A slide stainer catches spills in a welded tray under its baths. The tray's floor and long sides are one folded channel, 487.5 mm wide over its sides, which stand 20 mm high; each open end meets an upright chamber wall. Design the piece that closes an end. Four M4 cap screws pass through it into that wall, 38.5 mm above the underside of the channel's floor and 142, 222, 262 and 342 mm from its front face. Bath carriers hang on the screw heads with about 25 N on each, and their ends run 2 mm from the wall. Water, ethanol and xylene reach it. The yearly need is 400.

The piece has to seal below the brim and take screws above it, so one flat plate does both. It is laser-cut 304 stainless, which stands the liquids and welds to the channel along its floor and sides. At 1.52 mm thick it leaves 0.5 mm to the carriers.

It is as long as the channel is wide, 487.5 mm, and 47 mm high. The four 4.5 mm holes start 16 mm above the 20 mm brim, so a full tray overflows before liquid reaches a screw. The plate carries on 8.5 mm above the hole centres, which gives the 7 mm screw heads a full seat. There are no folds, and the same blank serves either end.

The part in build123d (millimetres):

```python
"""Deck end, drawn upright with one face at x = 0: the channel's front face is at y = 22 and the underside of its floor at z = 60."""

from math import cos, radians, sin
from build123d import *

W, D, H = 1200, 620, 600
T = 1.52
LIGHT = 0.91
STOUT = 1.9
HEAVY = 3.04
BASE = 60
CREASE = 255
LEAN = 12
LEFT, RIGHT, BACK = 55, 898, 510  # chamber faces
MID, DECK, REAR = (LEFT + RIGHT) / 2, BASE + LIGHT, D - T
RIBS = (127, 330, 620, 834, 1135)
SIDE_SCREWS = [(351, 443), (98, 413), (25, 306), (127, 133), (274, 133), (476, 133)]
CONSOLE_X = 1049
STRIP_UP = 58
WINDOW_LOW = 281
WINDOW_END = 395
BEAD_W, BEAD_HOLES = 18, [(175 * k, 0) for k in range(-2, 3)]  # strips that clamp the pane's front and rear edges
HOOD_AXIS = (440, H + 2.5)
DOOR_AXIS = (2.5, BASE + 2.5)
FILTER_X = 522
FILTER_Z = 494.5
BOX_BACK = 590
FANS = (420, 624)
FILTER_EARS = 249
GASKET_GAP = 2
SPACER, LEDGE_LOW, LEDGE_TOP = 19, 483, 543
CORNER_TAB = (119, 329)
LEDGE_W = SPACER + T
PITCH_X, PITCH_Y = 98, 120
COLS, ROWS = [150 + PITCH_X * i for i in range(7)], [84 + PITCH_Y * j for j in range(4)]
SHELF = 113
DECK_Y = (22, BACK - 0.5)
PEG_OFF = 40
PEG_Z = 98.5
DRAWERS = (COLS[1], COLS[5])
RUNNER_OFF = 162
RUNNER_Y = 25
RUNNER_L = 250
BED = 22
MAIN_TOP = 103
MAIN_H = 19.05
FEED = (591, MAIN_TOP - MAIN_H / 2)
HEATER = (199, 102)
WATER = (775, FEED[1])
AX = COLS[5]
AY = ROWS[0]
X_RANGE, Y_RANGE, Z_RANGE = (-492, 110), (-2, 362), (-108, 17)
SPINE, BEAM_LOW, BEAM_W, BEAM_H, Y_RAIL_Z = AX + 76, 280, 15.875, 25.4, 294.5
SPINE_IN, BEAM_TOP = SPINE + HEAVY, BEAM_LOW + BEAM_H
BEAM_X = SPINE_IN + 13
SLED_T, SLED_X, SLED_BACK, TUBE, X_RAIL_Y = 9.53, AX + 132, 606, 50.8, 545
TUBE_TOP = BEAM_LOW - SLED_T - 28
PULLEY_R = 6.37
BELT_T = 1.38
BELT_UP = 17.5
IDLER_UP = 11.15
JAW = 12.7
BELT_OFF = JAW + BELT_T / 2 + PULLEY_R
XB_Y, XB_Z, X_IDLER, X_MOTOR = SLED_BACK - BELT_OFF, TUBE_TOP + BELT_UP, 200, 985
YB_X, YB_Z, Y_IDLER, Y_MOTOR = SPINE_IN + BELT_OFF, BEAM_TOP + IDLER_UP, 66, 586
COLUMN_TOP = 512
SCREW_X = AX + 97
Z_BLOCK = 421
NUT_Z = 445
HOOK_HALF = 11
FOOT_Z = 274.5
MOTOR_Z, PILLAR, SENSE = COLUMN_TOP - T - 34, 35, 1  # SENSE: gap from a home sensor to its flag
CHAIN_GAP = 0.5
Y_CHAIN_X = BEAM_X + BEAM_W + CHAIN_GAP + 5
GUIDES = {"X": (15, 15, 34, 61, 28, 4.3, 26, 26), "Y": (12, 8, 27, 45, 13, 3, 20, 20), "Z": (9, 6.5, 20, 29, 10, 2, 10, 15)}
BUFFERS = {"X": (12, 5.2, 4), "Y": (8, 3.2, 3), "Z": (8, 3.2, 3)}  # diameter, bore, height
BOARD_Y, BOARD_Z, BOARD_L, BOARD_H, STANDOFF = 300, 370, 170, 110, 8
PSU_X = 1060
PSU_Y = 300
PSU_SPACER = 12
PSU_T = 3.42
INLET = (1110, 105)
LAN = (1050, 105)
EARTH = (1155, 105)
PSU_Z = BASE + PSU_SPACER + PSU_T
LANE = 590
CHAIN_Z = 193.5
X, Y, Z = Vector(1, 0, 0), Vector(0, 1, 0), Vector(0, 0, 1)
CUT = Mode.SUBTRACT
SLOPE = Plane((0, 0, CREASE), X, (0, -cos(radians(LEAN)), sin(radians(LEAN))))
SIDES = ((LEFT, X), (RIGHT, -X))


def aim(at, way, across=None):
    return Location(Plane(at, x_dir=across, z_dir=way))


def grid(xs, ys, zs):
    many = lambda v: v if isinstance(v, (list, tuple)) else [v]
    return [Vector(x, y, z) for x in many(xs) for y in many(ys) for z in many(zs)]


def both(middle, half):
    return middle - half, middle + half


STANDS = [Pos(x - 19, BACK + T, BASE) for x in (RIBS[0], RIBS[3])]
BEDS = [Pos(x, RUNNER_Y, DECK) for c in DRAWERS for x in both(c, RUNNER_OFF)]
RUNNERS = [Pos(0, 0, BED) * p for p in BEDS]
CARRIERS = [Pos(MID, y, SHELF) for y in ROWS[1:3]]
DECK_ENDS = [Pos(x, 0, 0) for x in (LEFT, RIGHT - T)]
BEADS = [SLOPE.location * Pos(MID, (WINDOW_LOW - BEAD_W / 2 - CREASE) / cos(radians(LEAN))) * Rot(180, 0, 0), Pos(MID, WINDOW_END + BEAD_W / 2, H) * Rot(180, 0, 0)]
LEDGES = [aim((x, 304, (LEDGE_LOW + LEDGE_TOP) / 2), Z, way) for x, way in SIDES]
CATCHES = [aim((x, 16 + T, 216), Z * way.X, way) for x, way in SIDES]
HINGES = [Pos(x, *DOOR_AXIS) for x in (270, 760)] + [Pos(x, *HOOD_AXIS) for x in both(MID, 346)]
LEAVES = HINGES[:2] + [p * Rot(180, 0, 0) for p in HINGES[2:]]
MOTORS = [aim((X_MOTOR, XB_Y, TUBE_TOP), Z, -Y), aim((YB_X, Y_MOTOR, YB_Z + BELT_UP), -Z, X)]
IDLERS = [Pos(X_IDLER, XB_Y, XB_Z - IDLER_UP), Pos(YB_X, Y_IDLER, BEAM_TOP)]
JAWS = [aim((SLED_X, SLED_BACK, XB_Z), -Y, X), aim((SPINE_IN, AY + 10, YB_Z), X, Y)]
PILLARS = [aim((SPINE_IN, AY + 21, z), X) for z in (345, 400)]
SENSORS = [aim((SLED_X + X_RANGE[1] + 9, X_RAIL_Y + TUBE / 2, CHAIN_Z + SENSE + 4), Y, X),
           aim((BEAM_X + BEAM_W, AY + Y_RANGE[1] + 18, FOOT_Z + HEAVY + SENSE + 4), X, Y),
           aim((SCREW_X - 1, AY + HOOK_HALF + HEAVY + SENSE + 4, MOTOR_Z - HEAVY), -Z, -X)]
EARTHS = {"Service plate-1": (aim((EARTH[0], REAR, EARTH[1]), -Y), T), "Plinth-1": (aim((1085, 470, BASE - STOUT), Z), STOUT),
          "Right frame-1": (aim((W - T, 200, 105), -X), T)}  # studs, and the sheet that each is pressed into
FAN_PLACES = [aim((x, BOX_BACK, FILTER_Z), Y, X) for x in FANS]
BOARD = aim((RIGHT + T + STANDOFF - T, BOARD_Y, BOARD_Z), X, Y)
BOARD_HOLES = [(x, y) for x in (0, *both(0, BOARD_L / 2 - 5)) for y in both(0, BOARD_H / 2 - 5)]
LIGHT_BOARD = SLOPE.location * Pos(CONSOLE_X, STRIP_UP, -STANDOFF - 1.6)
LIGHT_HOLES = [(x, 24) for x in (-105, 0, 105)]
RAILS = {"X": aim((SLED_X, X_RAIL_Y, TUBE_TOP), Z, X), "Y": aim((BEAM_X, AY, Y_RAIL_Z), -X, Y), "Z": aim((SPINE, AY, Z_BLOCK), -X, Z)}
RAIL_ENDS = {k: (r[0] - (GUIDES[k][3] + BUFFERS[k][0]) / 2, r[1] + (GUIDES[k][3] + BUFFERS[k][0]) / 2) for k, r in zip("XYZ", (X_RANGE, Y_RANGE, Z_RANGE))}


def on(places, *points):
    return [(p * Pos(*point)).position for p in places for point in points]


def rail_screws(k, first, pitch, count, seat):
    """Rails come with holes every 60 (HGH15), 25 (MGN12) or 20 mm (MGN9), and are cut so that the end stops stand clear of these."""
    return on([RAILS[k]], *[(first + pitch * i, 0, seat) for i in range(count)])


def stop_screws(k):
    return on([RAILS[k]], *[(s, 0, GUIDES[k][1] + BUFFERS[k][2]) for s in RAIL_ENDS[k]])


def block_screws(k, plate):
    top, _, along, across = GUIDES[k][4:]
    return on([RAILS[k]], *[(x, y, top + plate) for x in both(0, along / 2) for y in both(0, across / 2)])


SCREWS = {
    "beds": ("B4x8", Z, on(RUNNERS, (0, 14, 1.2), (0, RUNNER_L - 20, 1.2)), ["Runner"], "Runner bed"),
    "wall feet": ("B4x8", Z, grid((LEFT - 12, RIGHT + 12), (70, 270, 470), BASE + T) + grid((300, 500, 700), BACK + 12, BASE + T),
                  ["Left wall", "Right wall", "Back wall"], "Plinth"),
    "left corner": ("B3x6", -Y, grid(LEFT + 33, BACK, (150, 350, 420, 525)) + grid(CORNER_TAB[0], BACK, CORNER_TAB[1]), ["Back wall"], "Left wall"),
    "right corner": ("B3x6", -Y, grid(RIGHT - 12, BACK, (130, 250, 390, 570)), ["Back wall"], "Right wall"),
    "left pegs": ("C4x8", X, on(CARRIERS, *grid(LEFT + T - MID, both(0, PEG_OFF), PEG_Z - SHELF)), ["Deck end"], "Left wall"),  # the carriers hang on these heads
    "right pegs": ("C4x8", -X, on(CARRIERS, *grid(RIGHT - T - MID, both(0, PEG_OFF), PEG_Z - SHELF)), ["Deck end"], "Right wall"),
    "left ledge": ("B3x25", X, on(LEDGES[:1], *grid(LEDGE_W, (-185, 185), (-12, 12))), ["Ledge", "Spacer"], "Left wall"),
    "right ledge": ("B3x25", -X, on(LEDGES[1:], *grid(LEDGE_W, (-185, 185), (-12, 12))), ["Ledge", "Spacer"], "Right wall"),
    "hatch": ("B3x6", X, grid(LEFT + T, (110, 480), (240, 339)), ["Hatch"], "Left wall"),
    "left catch": ("B3x16", X, on(CATCHES[:1], (12, 14, 0), (12, 32, 0)), ["Catch"], "Left wall"),
    "right catch": ("B3x16", -X, on(CATCHES[1:], (12, 14, 0), (12, 32, 0)), ["Catch"], "Right wall"),
    "heater": ("B3x6", Y, grid(both(HEATER[0], 36), BACK + T + 2, HEATER[1]), ["Heater"], "Back wall"),
    "fans": ("B3x30", Y, on(FAN_PLACES, *grid(both(0, 35.75), both(0, 35.75), 25)), ["Fan"], "Filter box"),
    "filter box": ("B3x6", -Y, grid(both(FILTER_X, 296), BACK, 522) + grid(both(FILTER_X, 171), BACK, 417), ["Back wall"], "Box flange"),
    "filter": ("K4x8", -Y, grid(both(FILTER_X, FILTER_EARS), BACK - GASKET_GAP - 2, FILTER_Z), ["Filter"], "Back wall"),
    "stand feet": ("B4x12", Z, on(STANDS, (19, 20, HEAVY), (19, 48, HEAVY)), ["Stand", "Plinth"], "Plinth rib"),
    "stand fronts": ("B3x6", Y, on(STANDS, (19, HEAVY, 35), (19, HEAVY, 95)), ["Stand"], "Back wall"),
    "stand tops": ("B4x8", -Z, on(STANDS, *grid(19, (21, 46), TUBE_TOP - TUBE - BASE - HEAVY)), ["Stand"], "X beam"),
    "X rail": ("C4x16", Z, rail_screws("X", -490, 60, 11, 9.7), ["X rail"], "X beam"),
    "X buffers": ("C5x25", Z, stop_screws("X"), ["X rail", "X buffer"], "X beam"),
    "motor plate": ("B4x8", Z, grid((935, 951), both(X_RAIL_Y, 14), TUBE_TOP + HEAVY), ["Motor plate"], "X beam"),
    "idler plate": ("B4x12", Z, grid(X_IDLER, both(X_RAIL_Y, 14), XB_Z - IDLER_UP), ["Idler plate"], "X beam"),
    "X motor": ("B3x6", Z, on(MOTORS[:1], *grid(both(0, 15.5), both(0, 15.5), HEAVY)), ["Motor plate"], "Motor"),
    "X idler": ("B4x25", Z, on(IDLERS[:1], (0, 0, IDLER_UP + 4.35)), ["Idler hub"], "Idler plate"),
    "X sensor": ("B3x12", Y, on(SENSORS[:1], (6, 0, 8)), ["Home sensor"], "X beam"),
    "sled": ("C4x14", Z, block_screws("X", SLED_T), ["Sled"], "X block"),
    "beam": ("C5x20", -Z, grid(BEAM_X + BEAM_W / 2, (521, 598), BEAM_LOW - SLED_T), ["Sled"], "Y beam"),
    "motor stand": ("B4x12", Z, grid(SLED_X + 12, (576, 596), BEAM_LOW + HEAVY), ["Motor stand"], "Sled"),
    "chain bracket": ("B4x12", Y, grid(both(SLED_X - 6, 8), SLED_BACK + HEAVY, BEAM_LOW - SLED_T / 2), ["Chain bracket"], "Sled"),
    "X chain fixed": ("B3x6", Z, grid(558, LANE, BASE + 2), ["X chain"], "Plinth"),
    "X chain moving": ("B3x6", Z, grid(SLED_X - 10, LANE, CHAIN_Z + 2), ["X chain"], "Chain bracket"),
    "Y chain fixed": ("B3x6", X, grid(BEAM_X + BEAM_W + CHAIN_GAP + 1.2, AY + 190, FOOT_Z + 17), ["Y chain"], "Y beam"),
    "Y chain moving": ("B3x4", -Z, grid(Y_CHAIN_X, AY + 6, FOOT_Z - 1.2), ["Y chain"], "Spine"),
    "X clamp": ("B3x20", Y, on(JAWS[:1], (0, -5, -HEAVY), (0, 5, -HEAVY)), ["Chain bracket", "Belt jaw"], "Belt cap"),
    "Y motor": ("B3x6", -Z, on(MOTORS[1:], *grid(both(0, 15.5), both(0, 15.5), HEAVY)), ["Motor stand"], "Motor"),
    "Y rail": ("C3x10", -X, rail_screws("Y", 30, 75, 5, 3.5), ["Y rail"], "Y beam"),
    "Y buffers": ("B3x16", -X, stop_screws("Y"), ["Y rail", "Buffer"], "Y beam"),
    "Y idler": ("B4x25", Z, on(IDLERS[1:], (0, 0, IDLER_UP + 4.35)), ["Idler hub"], "Y beam"),
    "Y sensor": ("B3x12", X, on(SENSORS[1:2], (6, 0, 8)), ["Home sensor"], "Y beam"),
    "beam cover": ("B3x25", -Z, grid(BEAM_X + 10, (55, 497), BEAM_LOW - SPACER - T), ["Beam cover", "Spacer"], "Y beam"),
    "spine": ("B3x6", -X, block_screws("Y", HEAVY), ["Spine"], "Y block"),
    "Y clamp": ("B3x20", -X, on(JAWS[1:], (0, -5, -HEAVY), (0, 5, -HEAVY)), ["Spine", "Belt jaw"], "Belt cap"),
    "Z rail": ("C3x6", -X, rail_screws("Z", -95.5, 60, 3, 3), ["Z rail"], "Spine"),
    "Z buffers": ("B3x12", -X, stop_screws("Z"), ["Z rail", "Buffer"], "Spine"),
    "Z motor": ("C2.5x6", -Z, grid(both(SCREW_X, 11.5), both(AY, 11.5), MOTOR_Z - HEAVY), ["Spine"], "Z motor"),
    "Z sensor": ("B3x12", -Z, on(SENSORS[2:], (6, 0, 8)), ["Home sensor"], "Spine"),
    "Z carriage": ("B3x10", -X, block_screws("Z", 7.5), ["Z carriage"], "Z block"),
    "front finger": ("B3x10", -Y, grid(SPINE - 13.75, AY - HOOK_HALF - HEAVY, both(Z_BLOCK, 12)), ["Hook"], "Z carriage"),
    "rear finger": ("B3x10", Y, grid(SPINE - 13.75, AY + HOOK_HALF + HEAVY, both(Z_BLOCK, 12)), ["Hook"], "Z carriage"),
    "front nut": ("B3x10", -Y, grid(both(SCREW_X, 6.5), AY - HOOK_HALF - HEAVY, NUT_Z - 1), ["Hook"], "Nut block"),
    "rear nut": ("B3x10", Y, grid(both(SCREW_X, 6.5), AY + HOOK_HALF + HEAVY, NUT_Z - 1), ["Hook"], "Nut block"),
    "lead nut": ("B3x10", Z, grid(SCREW_X, both(AY, 7), NUT_Z + 9), ["Lead nut"], "Nut block"),
    "column cover": ("B3x6", X, on(PILLARS, (0, 0, PILLAR + T)), ["Column cover"], "Pillar"),
    "drawer 1": ("B3x6", Z, on(RUNNERS[:2], (0, 35, 9.5 + T), (0, 100, 9.5 + T)), ["Drawer"], "Runner slide"),
    "drawer 2": ("B3x6", Z, on(RUNNERS[2:], (0, 35, 9.5 + T), (0, 100, 9.5 + T)), ["Drawer"], "Runner slide"),
    "valve": ("B4x8", Y, grid(both(WATER[0], 24), REAR, WATER[1]), ["Valve plate"], "Valve"),
    "valve plate": ("B4x8", Z, grid(both(WATER[0], 23), REAR - 12, BASE + T), ["Valve plate"], "Plinth"),
    "inlet": ("B3x6", Y, grid(both(INLET[0], 20), REAR + 3, INLET[1]), ["Inlet"], "Service plate"),
    "lan": ("B3x6", Y, grid(both(LAN[0], 14), REAR, LAN[1]), ["Service plate"], "LAN socket"),
    "service plate": ("B4x8", Z, grid((1080, 1178), REAR - 12, BASE + T), ["Service plate"], "Plinth"),
    "supply": ("B4x6", -Z, grid(both(PSU_X, 25), both(PSU_Y, 75), PSU_Z - PSU_T), ["Supply plate"], "Supply"),  # it allows 3 of depth
    "supply plate": ("B4x20", Z, grid(PSU_X, PSU_Y - 117, PSU_Z) + grid(both(PSU_X, 40), PSU_Y + 117, PSU_Z), ["Supply plate"], "Plinth"),
    "board": ("B3x6", X, on([BOARD], *[(x, y, 1.6) for x, y in BOARD_HOLES]), ["Control board"], "Standoff"),
    "light": ("B3x6", -SLOPE.z_dir, on([LIGHT_BOARD], *LIGHT_HOLES), ["Light board"], "Standoff"),
    "top left": ("B3x6", -X, grid(LEFT - T, (460, 492), H - 12), ["Left wall"], "Top cover"),
    "top right": ("B3x6", X, grid(RIGHT + T, (460, 492), H - 12), ["Right wall"], "Top cover"),
    "top": ("B3x6", Z, grid((200, MID, 753), BACK + 12, H), ["Top cover"], "Back wall"),
    "cheek top": ("B3x6", Z, grid(LEFT - 8, (250, 480), H), ["Cheek"], "Left wall"),
    "console top": ("B3x6", Z, grid(RIGHT + 8, (250, 480), H), ["Console"], "Right wall"),
    "cheek foot": ("B3x6", -Z, grid(25, (80, 310, 540), BASE - STOUT), ["Plinth"], "Left frame"),
    "frame foot": ("B3x6", -Z, grid(W - 25, (80, 310, 540), BASE - STOUT), ["Plinth"], "Right frame"),
    "console foot": ("B3x6", -Z, grid((995, 1090), 12, BASE - STOUT), ["Plinth"], "Console"),
    "left panel": ("B3x6", -X, [Vector(0, *p) for p in SIDE_SCREWS], ["Side panel"], "Left frame"),
    "right panel": ("B3x6", X, [Vector(W, *p) for p in SIDE_SCREWS], ["Side panel"], "Right frame"),
    "rear left": ("B3x6", -X, grid(0, D - 16, (133, 417, 548)), ["Rear cover"], "Left frame"),
    "rear right": ("B3x6", X, grid(W, D - 16, (133, 417, 548)), ["Rear cover"], "Right frame"),
    "rear top": ("B3x6", Y, grid((200, MID, 753), D, H - 12), ["Rear cover"], "Top cover"),
    "door leaves": ("B3x6", -Z, on(LEAVES[:2], (-6, 9.5, 1), (6, 9.5, 1)), ["Hinge leaf"], "Door"),
    "door hinges": ("B3x6", Z, on(HINGES[:2], (-22, 9.5, -1), (22, 9.5, -1)), ["Hinge"], "Plinth"),
    "hood leaves": ("B3x6", Z, on(LEAVES[2:], (-6, 9.5, 1), (6, 9.5, 1)), ["Hinge leaf"], "Hood frame"),
    "hood hinges": ("B3x6", Z, on(HINGES[2:], (-22, 9.5, -1), (22, 9.5, -1)), ["Hinge"], "Top cover"),
    "pane": ("B3x12", Z, on(BEADS[1:], *BEAD_HOLES), ["Hood frame"], "Pane nut"),
}
CLEARANCE, PITCH = {2.5: 2.9, 3: 3.4, 4: 4.5, 5: 5.5}, {2.5: 0.45, 3: 0.5, 4: 0.7, 5: 0.8}
CLINCH = {3: (4.2, 6.3, 1.5), 4: (5.4, 7.9, 2)}  # shank, body, height
THIN = {"Plinth": STOUT, "Plinth rib": STOUT} | dict.fromkeys(("Left wall", "Right wall", "Back wall", "Runner bed", "Filter box", "Box flange", "Service plate", "Top cover",
                                                              "Left frame", "Right frame", "Console", "Door", "Hood frame"), T)


def size_of(screw):
    return [float(v) for v in screw[1:].split("x")]


def screw_holes(name, place=Location()):
    """Clearance holes, threads and clinch holes of the screws that meet this piece, and the hole for its earth stud."""
    cutters = [stud * Solid.make_cylinder(1.99, t) for copy, (stud, t) in EARTHS.items() if copy == name + "-1"]
    for screw, way, seats, passes, holder in SCREWS.values():
        d, length = size_of(screw)
        if name in passes:
            cutters += [aim(s, -way) * Solid.make_cylinder(CLEARANCE[d] / 2, length) for s in seats]
        if name == holder:
            cutters += [aim(s, -way) * Solid.make_cylinder((CLINCH[d][0] if name in THIN else d) / 2, length + 2.5 * PITCH[d]) for s in seats]
    add([place.inverse() * c for c in cutters], mode=CUT)


def block(xs, ys, zs, mode=Mode.ADD):
    add(Pos(xs[0], ys[0], zs[0]) * Solid.make_box(xs[1] - xs[0], ys[1] - ys[0], zs[1] - zs[0]), mode=mode)


with BuildPart() as p:
    block((0, T), DECK_Y, (BASE, PEG_Z + 8.5))
    screw_holes("Deck end", DECK_ENDS[0])

result = p.part
```
